Something has to keep a gear unit's input bearing from leaving its housing, and it must go in last, from the open end, and come out again with a blade. The bearing's outer ring is 85 mm outside and 79.8 mm inside; level with its face starts a groove in the 85 mm housing bore, 86.5 mm across and 1.3 mm wide, and the bearing should keep 0.1 mm of axial play. Thrust reaches 390 N, and 1,500 units are built a year.

A flat open ring springs through the 85 mm bore and opens into the groove. At 1.2 mm thick in a 1.3 mm groove it leaves the 0.1 mm of play asked for. Free, it measures 86.9 mm, so it presses on the groove's bottom and doesn't rattle.

Its bore of 79.5 mm covers the bearing's outer ring and stays clear of the turning inner one. The groove's wall carries 390 N on about 170 mm², or 2.3 MPa.

To pass the bore the ring has to close by π × 1.9 = 6 mm, and the 25° gap, some 17 mm wide, allows that. Both ends are bevelled over 15° so that a blade gets behind them.

The outline is flat, and 1,500 a year don't call for a stamping die: it is laser-cut from hardened spring strip, then tumbled and phosphated.

The model, in CadQuery:

```python
"""Retaining ring. The gap lies on +X; each end is bevelled so that a blade gets behind it."""

from math import cos, radians, sin
import cadquery as cq

RING_BORE, RING_GAP, RING_TIP_D, RING_BEVEL = 79.5, 25, 83.5, 15
RING_THICKNESS, GROOVE_D = 1.2, 86.5
RING_D = GROOVE_D + 0.4  # free, so that it presses on the groove's bottom


def polar(radius, angle):
    return radius * cos(radians(angle)), radius * sin(radians(angle))


end = RING_GAP / 2
result = (
    cq.Workplane("XY")
    .moveTo(*polar(RING_BORE / 2, end))
    .threePointArc((-RING_BORE / 2, 0), polar(RING_BORE / 2, -end))
    .lineTo(*polar(RING_TIP_D / 2, -end))
    .lineTo(*polar(RING_D / 2, -end - RING_BEVEL))
    .threePointArc((-RING_D / 2, 0), polar(RING_D / 2, end + RING_BEVEL))
    .lineTo(*polar(RING_TIP_D / 2, end))
    .close()
    .extrude(RING_THICKNESS)
)
```
